Robot mower, cutting height: a knob on top turns this piece by hand, and it lifts the cutter carrier 40 mm in one turn.

Datum: the common axis and the underside of the lid, z up.

- Lid: 20.4 mm bore up to z +18, with an O-ring at its top. Eight dimples in its underside at radius 21 catch a bought ball plunger, M8 x 16, that turns with this piece.
- Knob: rests on the lid at z +18 and carries this piece. Room inside it: 14 mm across, 11 high. It must fit one way only. A thread-forming screw 3.5 x 13 on the axis, its head seated on the knob at z +31.5, holds this piece up to it.
- Nut on the carrier: six teeth, right-hand, lead 40, tips at radius 33.3, roots at 35.3, 2.3 mm wide at the tip and 4.6 at the root. Their middle travels from z -48 to -8.
- The motor, 57 mm across, rises inside to z -20.
- Load 12 N; abuse 4 N m at the knob.
- Runs dry; 20,000 a year.

The motor rises where the screw must be, so the screw is a hollow drum with the thread outside. Its core has radius 33 and a wall of about 2 mm, which leaves just under 1 mm round the motor at the tightest place. Acetal slides on the nut without grease.

Six starts of 40 mm lead give the whole travel in one turn. The 12 N load asks only 12 x 0.04 / 6.28 = 0.08 N m before friction. The drum is 55.6 mm long, so all the nut's teeth stay on it at both ends.

The thread is an undercut, so two slides form it. They meet on two flats at ±31.6 mm, where the thread is left out, and no flash lies on a running flank.

A 20 mm spindle passes the lid. Above it a 9.6 mm core with five keys drives the knob; the sixth key is missing, so the knob fits one way. This is the weakest section: 4 N m gives about 23 MPa in shear. The 2.7 mm hole down it, for the knob's screw, adds less than 1% to that.

A boss at radius 21 is drilled and tapped for the plunger.

The model, in CadQuery:

```python
"""Height screw. z is counted up from the lawn: the lid's underside, the brief's datum, is at z 168."""

import math
import cadquery as cq

THIN = 2.5  # the smaller mouldings
DRAFT = 1
PILOT = {2.2: 1.7, 2.9: 2.3, 3.5: 2.7, 4.2: 3.3}  # cored holes for thread-forming screws
NECK_Z = 186
LEAD = 40
STARTS = 6
SCREW_R, SCREW_FLAT, THREAD_H, THREAD_ROOT, THREAD_CREST, SCREW_Z = 33, 31.6, 2, 4.4, 2.1, (112, 167.6)
SPINDLE_D, DRIVE_D, DRIVE_KEY_R, DRIVE_KEY_W, DRIVE_TOP = 20, 9.6, 6, 2.4, 197
DETENT_R = 21
DETENT_D = 8
DETENT_L = 16
CUP_Z = (70, 134)
NUT_H = 12


def lean(height, angle=DRAFT):
    return abs(height) * math.tan(math.radians(angle))


def polar(r, angle):
    return r * math.cos(math.radians(angle)), r * math.sin(math.radians(angle))


def turned(*profile):
    """A solid of revolution about Z from its radii and heights."""
    return cq.Workplane("XZ").polyline(profile).close().revolve(360, (0, 0), (0, 1))


def drafted(length, width, root, tip, draft=DRAFT):
    """A rectangular block from the height root to the height tip, narrowing as it goes."""
    by = 2 * lean(tip - root, draft)
    return (
        cq.Workplane("XY", origin=(0, 0, root))
        .rect(length, width)
        .workplane(offset=tip - root)
        .rect(length - by, width - by)
        .loft(ruled=True)
    )


def boss(d, root, tip, draft=DRAFT):
    """A round boss, d across at its tip and thicker toward its root."""
    return turned((0, root), (d / 2 + lean(tip - root, draft), root), (d / 2, tip), (0, tip))


def drive_spline():
    """Keys the knob to the height screw; the sixth key is left out, so that the knob goes on one way only."""
    root = NECK_Z - 0.1
    by = 2 * lean(DRIVE_TOP - root, 0.6)
    key = drafted(DRIVE_KEY_R - 3 + by, DRIVE_KEY_W + by, root, DRIVE_TOP, 0.6).translate(((DRIVE_KEY_R + 3) / 2, 0, 0))
    spline = boss(DRIVE_D, root, DRIVE_TOP, 0.6)
    for a in range(60, 360, 60):
        spline = spline.union(key.rotate((0, 0, 0), (0, 0, 1), a))
    return spline


def thread_piece(section, z, start, angle):
    """A length of right-hand thread: its section (radius, height), swept on from the angle start; it passes the height z at the angle 0."""
    steps = max(4, round(angle / 15))
    turns = [start + angle * k / steps for k in range(steps + 1)]
    return cq.Solid.makeLoft(
        [cq.Wire.makePolygon([cq.Vector(*polar(r, a), z + dz + LEAD * a / 360) for r, dz in section], close=True) for a in turns]
    )


def flank(width, r):
    """Half the width at the radius r of the screw's thread, were it this wide at its root."""
    return (width - (THREAD_ROOT - THREAD_CREST) * (r - SCREW_R) / THREAD_H) / 2


def make_height_screw():
    (low, high), pitch, r = SCREW_Z, LEAD / STARTS, SCREW_R
    middle, spindle = CUP_Z[1] + NUT_H / 2, SPINDLE_D / 2
    section = [(x, way * flank(THREAD_ROOT, x)) for x, way in ((r - 0.6, -1), (r + THREAD_H, -1), (r + THREAD_H, 1), (r - 0.6, 1))]
    threads = cq.Workplane("XY").newObject([thread_piece(section, middle + k * pitch, -84, 168) for k in range(-5, 6)])

    # two flats at the mould's parting
    flats = (
        cq.Workplane("XY", origin=(0, 0, low))
        .polyline([(x, side * (SCREW_FLAT - lean(x))) for x, side in ((-40, -1), (0, -1), (40, -1), (40, 1), (0, 1), (-40, 1))])
        .close()
        .extrude(high - low)
    )
    screw = (
        turned((0, low), (r, low), (r, high), (0, high))
        .union(threads)
        .union(threads.rotate((0, 0, 0), (0, 0, 1), 180))
        .intersect(flats)
        .union(turned((0, high), (spindle + 0.15, high), (spindle, NECK_Z - 0.7), (spindle - 0.6, NECK_Z - 0.1), (0, NECK_Z - 0.1)))
        .union(drive_spline())
    )

    # hollow, for the motor to rise into
    hollow = turned(
        (0, low), (r - 2.1, low), (r - 2.6, high - THIN), (spindle - 2.3, high - THIN), (spindle - 2.5, NECK_Z - 3), (0, NECK_Z - 3)
    ).intersect(drafted(2 * r, 2 * (SCREW_FLAT - 1.9), low, NECK_Z, 0.55))
    screw = screw.cut(hollow)

    pilot = cq.Workplane("XY", origin=(0, 0, NECK_Z - 0.8)).circle(PILOT[3.5] / 2).extrude(DRIVE_TOP - NECK_Z + 0.8)
    detent = cq.Workplane("XY", origin=(DETENT_R, 0, high - DETENT_L)).circle(DETENT_D / 2).extrude(DETENT_L)  # M8
    return (
        screw.cut(pilot)
        .union(boss(DETENT_D + 5, high - 1, high - DETENT_L).translate((DETENT_R, 0, 0)))
        .cut(detent)
    )


result = make_height_screw()
```
